The middle section of a small servo's case holds motor, potentiometer and gears, passes a 41.2 x 20.5 mm opening, and is needed 100,000 times a year. From the case's base (z) and centre (y lengthwise), lid and cover meet it at z 4 and 25.8, with 2 mm screws at x ±7.7, y ±18; the 17 x 18 mm motor hangs at y -10.25 from z 24 (5 mm nose, screws at x ±6, key hole 5.5 mm outward), the potentiometer at y 10.35 (5 mm bush, ear screw at y 2.65, z 20.2), the board at z 5.7, and a 6 mm wide lead exit at z 4. Above stand a 2 mm pin at y -0.65 (60 N) with a 16.3 mm wheel from z 26.7, another over the motor's pinion (top z 27.9), whose 8.4 mm hollow gear rests at z 31.75, and a 6 mm bore bearing at y 10.35, z 28.1 (170 N).

Motor and gears need opposite sides of one floor, so I mould a tube with a deck near its top, in PA6-GF30 for stiff seats. Walls of 1.3 mm leave, with draft, about 17.2 mm at the deck for the 17 mm can. The deck is 2.5 mm thick over the motor and 1.3 mm over the electronics bay, and its edge rises 0.7 mm above the seam to locate the cover.

The second pin stands on a bridge over the motor's pinion. The bridge is 7.7 mm across, to fit inside the hollow gear, and open toward the wheel, which slides in under its roof. Pin seats are 0.02 mm tight.

The bearing sits on a hollow, ribbed boss, which lets the potentiometer's shaft through. A flat on the boss clears the wheel by 0.27 mm. 170 N bends it to about 22 MPa at the deck. A peg enters the motor's key hole, so the motor fits one way round. Four ribs locate the board.

CAD program (CadQuery, mm):

```python
"""Middle body."""

import cadquery as cq
from math import radians, sqrt, tan

CASE_L, CASE_W, CORNER_R = 40.7, 20.0, 0.7
LID_H = 4.0
SEAM_Z = 25.8
DRAFT, COVER_DRAFT, LID_DRAFT = 0.5, 1.5, 4.0
SEAM_BEVEL = 0.15
SCREW_X = 7.7
SCREW_Y = 18.0


def centres(pinion, wheel):
    """Centre distance of two gears, each given as (module, teeth)."""
    module, teeth = pinion
    return module * (teeth + wheel[1]) / 2


FINE_PINION, FINE_WHEEL = (0.3, 11), (0.3, 53)  # first two meshes
PINION_3, OUTPUT_WHEEL = (0.5, 11), (0.5, 33)  # last mesh
OUTPUT_Y = 10.35
CENTRE_Y = OUTPUT_Y - centres(PINION_3, OUTPUT_WHEEL)
MOTOR_Y = CENTRE_Y - centres(FINE_PINION, FINE_WHEEL)
DECK_Z, DECK_T = 26.5, 2.5
UNDER_DECK_Z = DECK_Z - DECK_T
WHEEL_1_Z = 26.7
WHEEL_2_Z = 28.1
CUP_DEPTH = 3.65
GEAR_2_SEAT_Z = WHEEL_2_Z + CUP_DEPTH
PIN_D = 2.0
CENTRE_PIN_Z = 24.7
END_PIN_Z = 29.3
BREAK, LEAD_IN = 0.1, 0.3
BEARING_BORE = 6
BEARING_W = 3
LOWER_Z = 28.1
MOTOR_L = 18.0
NOSE_D = 5.0
NOSE_H = 1.6
KEY_R, KEY_D, KEY_H = 5.5, 1.4, 1.0  # a peg of the deck enters the can's face, so the motor's plus tag can lie on one side only
MOTOR_SCREW_X = 6.0
MOTOR_SCREW_D = 1.6
MOTOR_SCREW_Z, MOTOR_HEAD_ROOM_D = DECK_Z - 0.3, 3.4  # the heads are sunk, so that 1.8 of thread engages
POT_H = 5.0
BUSH_D = 5.0
BUSH_H = 1.2
EAR_REACH = 7.7
EAR_T = 1.2
POT_SCREW_L = 6
POT_Z, EAR_Y = UNDER_DECK_Z - POT_H, OUTPUT_Y - EAR_REACH
CAN_GAP = 0.3  # keeps the motor's can off the tracks
BOARD_TOP_Z = UNDER_DECK_Z - MOTOR_L - CAN_GAP
NECK_W = 6.0
LEAD_NOTCH_H = 2.4
COVER_WALL = 1.15
BODY_WALL = 1.2
ROOF = 1.3
FIT = 0.1
COVER_POST_R = 2.0
BODY_POST_R = 2.1
ROOM_FILLET = 0.6
SCREW_D = 2.0
SCREW_CLEAR_D = 2.2
PILOT_D = 1.6
RIB_T = 0.9
PARTITION_T = 0.9
LEDGE_RIB_YS = (-2.0, 6.5)
LEDGE_RIB_OUT = 1.0
PIN_BOSS_D = 4.2
PIN_GRIP, RING_GRIP, SEAT_LEAD_IN = 0.02, 0.04, 0.15
PILOT_FIT = 0.02  # centres the motor's nose and the potentiometer's bush
PIN_SEAT_D, NOSE_SEAT_D = PIN_D - PIN_GRIP, NOSE_D + PILOT_FIT
BRIDGE_D, BRIDGE_ROOF_D, BRIDGE_FRONT, BRIDGE_ROOM_Z, BRIDGE_TOP_Z = 7.7, 4.7, 1.25, 28.4, 29.8
POCKET_D, PARTITION_Y, PARTITION_Z, POT_PAD_D, INSIDE_R = 17.5, -4.2, 18.0, 8.0, 0.35
BOSS_D, BOSS_FLAT, BOSS_BORE, BOSS_RIB_L, BOSS_RIB_H = 6.9, 2.6, 3.2, 7.0, 1.2
SCREWS = [(x, y) for y in (-SCREW_Y, SCREW_Y) for x in (-SCREW_X, SCREW_X)]
MOTOR_SCREWS = [(x, MOTOR_Y) for x in (-MOTOR_SCREW_X, MOTOR_SCREW_X)]
MOTOR_KEY, NOSE_TOP_Z = (0, MOTOR_Y - KEY_R), UNDER_DECK_Z + NOSE_H
BODY_MID_Z, BOSS_TOP_Z = (LID_H + SEAM_Z) / 2, LOWER_Z + BEARING_W - BREAK
BODY_FLARE = (BODY_MID_Z - LID_H) * tan(radians(DRAFT))  # the body has the case's size at half its height, and widens toward its open rim
WALL_IN_Y = CASE_L / 2 - BODY_WALL


def level(z):
    return cq.Workplane("XY", origin=(0, 0, z))


def lean(height, draft=DRAFT):
    """How far a drafted side moves over a height."""
    return abs(height) * tan(radians(draft))


def taper(d0, d1, z0, z1, at=((0, 0),)):
    """Upright cones or cylinders, d0 across at z0 and d1 at z1."""
    (low, d_low), (high, d_high) = sorted([(z0, d0), (z1, d1)])
    base = cq.Vector(0, 0, low)
    if d0 == d1:
        solid = cq.Solid.makeCylinder(d0 / 2, high - low, base)
    else:
        solid = cq.Solid.makeCone(d_low / 2, d_high / 2, high - low, base)
    return cq.Workplane().newObject([solid.moved(cq.Location((x, y, 0))) for x, y in at])


def boss(d, tip_z, root_z, at=((0, 0),), draft=DRAFT):
    """Bosses that are d across at the tip and widen toward the root."""
    return taper(d, d + 2 * lean(root_z - tip_z, draft), tip_z, root_z, at)


def bore(d, mouth_z, end_z, at=((0, 0),), draft=0.0, lead_in=0.0):
    """Tools for holes that are d across at the end and widen toward the mouth."""
    mouth_d = d + 2 * lean(end_z - mouth_z, draft)
    tools = taper(mouth_d, d, mouth_z, end_z, at)
    if lead_in:
        inward = 1 if end_z > mouth_z else -1
        tools = tools.add(taper(mouth_d + 2 * lead_in, mouth_d - 2 * lead_in, mouth_z, mouth_z + 2 * inward * lead_in, at))
    return tools


def outline(z, runs):
    """A closed wire; each run is a line to its first point, then tangent arcs to the others."""
    plan = level(z).moveTo(*runs[-1][-1])
    for corner, *arc_ends in runs:
        plan = plan.lineTo(*corner)
        for end in arc_ends:
            plan = plan.tangentArcPoint(end, relative=False)
    return plan.close()


def drafted(runs, z0, z1, end_r=0.0):
    """Extrudes a plan up or down from z0, with its sides leaning inward; end_r rounds the upper end."""
    solid = outline(z0, runs).extrude(z1 - z0, taper=DRAFT)
    return solid.faces(">Z").edges().fillet(end_r) if end_r else solid


def ribs(width, length, tip_z, at):
    """Rectangular ribs that have their size at the tip and widen toward the deck."""
    growth = 2 * lean(SEAM_Z - tip_z)
    return level(SEAM_Z).pushPoints(at).rect(width + growth, length + growth).extrude(tip_z - SEAM_Z, taper=DRAFT)


def footprint():
    x, y, r = CASE_W / 2 + BODY_FLARE, CASE_L / 2 + BODY_FLARE, CORNER_R + BODY_FLARE
    return [
        ((x, y - r), (x - r, y)),
        ((r - x, y), (-x, y - r)),
        ((-x, r - y), (r - x, -y)),
        ((x - r, -y), (x, r - y)),
    ]


def post_end(side, wall, post_r):
    """One end of the room in plan, from wall to wall, with the corner posts rounded about their case screws."""
    x, y = CASE_W / 2 - wall, CASE_L / 2 - wall
    post_x, post_y = SCREW_X - post_r, SCREW_Y - post_r
    half = [(x, post_y - ROOM_FILLET), (x - ROOM_FILLET, post_y), (SCREW_X, post_y),
            (post_x, SCREW_Y), (post_x, y - ROOM_FILLET), (post_x - ROOM_FILLET, y)]
    points = half + [(-px, py) for px, py in reversed(half)]
    points = [(side * px, side * py) for px, py in points]
    return list(zip(points[::2], points[1::2]))


def partition(side, grow):
    """A face of the partition in plan, which follows the can and then runs straight to both walls."""
    x, y, r = CASE_W / 2 - BODY_WALL, PARTITION_Y + grow, POCKET_D / 2 + grow
    reach, rise = POCKET_D / 2 + 2 * PARTITION_T, PARTITION_Y + 2 * PARTITION_T - MOTOR_Y
    bend_x = sqrt(reach**2 - rise**2)
    can_x, can_y = bend_x * r / reach, MOTOR_Y + rise * r / reach
    return [
        ((-side * x, y + side * ROOM_FILLET), (-side * (x - ROOM_FILLET), y)),
        ((-side * bend_x, y), (-side * can_x, can_y), (side * can_x, can_y), (side * bend_x, y)),
        ((side * (x - ROOM_FILLET), y), (side * x, y + side * ROOM_FILLET)),
    ]


def room(wall, post_r):
    """The inside of the case in plan: within the walls, less the corner posts."""
    return post_end(1, wall, post_r) + post_end(-1, wall, post_r)


def beyond(y, way):
    """The space in front of a drafted flat that stands on the deck and faces way along y."""
    size = 10
    return (
        cq.Workplane("YZ")
        .polyline([(y, DECK_Z), (y - way * lean(size), DECK_Z + size), (y + way * size, DECK_Z + size), (y + way * size, DECK_Z)])
        .close()
        .extrude(size, both=True)
    )


output, motor, centre, ear = ([(0, y)] for y in (OUTPUT_Y, MOTOR_Y, CENTRE_Y, EAR_Y))
body = drafted(footprint(), LID_H, SEAM_Z).faces(">Z").edges().chamfer(SEAM_BEVEL)

# The deck stands up into the cover and locates it
deck = outline(SEAM_Z, room(COVER_WALL + FIT, COVER_POST_R + FIT)).extrude(DECK_Z - SEAM_Z)
body = body.union(deck.faces(">Z").edges().chamfer(LEAD_IN))

# From below: the open room, and beyond it the electronics bay and the motor's pocket with its key
bay = post_end(1, BODY_WALL, BODY_POST_R) + partition(1, PARTITION_T)
pocket = post_end(-1, BODY_WALL, BODY_POST_R) + partition(-1, 0)
body = body.cut(drafted(room(BODY_WALL, BODY_POST_R), LID_H, PARTITION_Z))
body = body.cut(drafted(bay, LID_H, DECK_Z - ROOF, INSIDE_R))
body = body.cut(drafted(pocket, LID_H, UNDER_DECK_Z, INSIDE_R))
body = body.union(boss(POT_PAD_D, UNDER_DECK_Z, DECK_Z - ROOF, output, 30))
body = body.union(boss(KEY_D - LEAD_IN, UNDER_DECK_Z - KEY_H, UNDER_DECK_Z, [MOTOR_KEY], 8))

# Four ribs that the board lies against, and the boss of the potentiometer's screw
ledge_x = (CASE_W - 2 * BODY_WALL - LEDGE_RIB_OUT + 0.4) / 2
ledges = [(x, y) for x in (-ledge_x, ledge_x) for y in LEDGE_RIB_YS]
body = body.union(ribs(LEDGE_RIB_OUT + 0.4, RIB_T, BOARD_TOP_Z, ledges))
web_l = EAR_Y - CENTRE_Y + 0.3
body = body.union(boss(2 * SCREW_D, POT_Z + EAR_T, SEAM_Z, ear))
body = body.union(ribs(RIB_T, web_l, POT_Z + EAR_T, [(0, EAR_Y - web_l / 2)]))
pad_growth = lean(SEAM_Z - UNDER_DECK_Z)
pad_r, pad_y = PIN_BOSS_D / 2 + pad_growth, CENTRE_Y - PARTITION_T / 2 - pad_growth
pad_tip_y = CENTRE_Y + PIN_BOSS_D / 2
pad = [((pad_r, pad_tip_y), (-pad_r, pad_tip_y)), ((-pad_r, pad_y),), ((pad_r, pad_y),)]
body = body.union(drafted(pad, SEAM_Z, UNDER_DECK_Z))
body = body.cut(bore(PILOT_D - 0.1, POT_Z + EAR_T, POT_Z + POT_SCREW_L + 0.6, ear, DRAFT, LEAD_IN))

# Bridge that carries the end pin over the motor pinion, open toward the first wheel
narrowing = 2 * lean(BRIDGE_TOP_Z - DECK_Z)
bridge = (
    taper(BRIDGE_D, BRIDGE_D - narrowing, DECK_Z, BRIDGE_TOP_Z, motor)
    .cut(beyond(MOTOR_Y + BRIDGE_FRONT, 1))
    .union(taper(BRIDGE_ROOF_D, BRIDGE_ROOF_D - narrowing, DECK_Z, BRIDGE_TOP_Z, motor))
)
body = body.union(bridge)
body = body.union(boss(PIN_BOSS_D, GEAR_2_SEAT_Z, BRIDGE_TOP_Z, motor, COVER_DRAFT))
body = body.cut(bore(PIN_SEAT_D, GEAR_2_SEAT_Z, END_PIN_Z, motor, lead_in=SEAT_LEAD_IN))
body = body.cut(bore(NOSE_SEAT_D, UNDER_DECK_Z, NOSE_TOP_Z, motor, lead_in=LEAD_IN))
body = body.cut(taper(NOSE_SEAT_D, NOSE_SEAT_D - BREAK, NOSE_TOP_Z, BRIDGE_ROOM_Z, motor))
body = body.cut(bore(MOTOR_SCREW_D + 0.2, DECK_Z, UNDER_DECK_Z, MOTOR_SCREWS))
body = body.cut(bore(MOTOR_HEAD_ROOM_D, DECK_Z, MOTOR_SCREW_Z, MOTOR_SCREWS, LID_DRAFT))

# Thrust pad and seat of the centre pin
body = body.union(boss(PIN_BOSS_D, WHEEL_1_Z, DECK_Z, centre, 10))
body = body.cut(bore(PIN_SEAT_D, WHEEL_1_Z, CENTRE_PIN_Z, centre, lead_in=SEAT_LEAD_IN))

# Ribbed hollow boss for the lower bearing, flat toward the first wheel
spigot_d = BEARING_BORE + RING_GRIP
stud = (
    taper(BOSS_D + BREAK, BOSS_D, DECK_Z, LOWER_Z, output)
    .union(taper(spigot_d, spigot_d, LOWER_Z, BOSS_TOP_Z - LEAD_IN, output))
    .union(taper(spigot_d, spigot_d - LEAD_IN, BOSS_TOP_Z - LEAD_IN, BOSS_TOP_Z, output))
    .cut(beyond(OUTPUT_Y - BOSS_FLAT, -1))
)
body = body.union(stud)
rib = (
    cq.Workplane("XZ")
    .polyline([(0, 0), (BOSS_RIB_L, 0), (BOSS_RIB_L, 0.5), (BOSS_D / 2 + 0.5, BOSS_RIB_H), (0, BOSS_RIB_H)])
    .close()
    .extrude(RIB_T / 2, both=True)
)
for angle in (0, 90, 180):
    body = body.union(rib.rotate((0, 0, 0), (0, 0, 1), angle).translate((0, OUTPUT_Y, DECK_Z)))
body = body.cut(bore(BOSS_BORE, UNDER_DECK_Z, BOSS_TOP_Z, output, DRAFT))
body = body.cut(bore(BUSH_D + PILOT_FIT, UNDER_DECK_Z, UNDER_DECK_Z + BUSH_H + BREAK, output, lead_in=LEAD_IN))

# Case screw holes, cored from both ends, and the notch for the lead
body = body.cut(bore(SCREW_CLEAR_D, LID_H, BODY_MID_Z, SCREWS, DRAFT))
body = body.cut(bore(SCREW_CLEAR_D, SEAM_Z, BODY_MID_Z, SCREWS, DRAFT))
body = body.cut(cq.Workplane("XY", origin=(0, WALL_IN_Y, LID_H)).box(NECK_W, 4, LEAD_NOTCH_H))

result = body
```
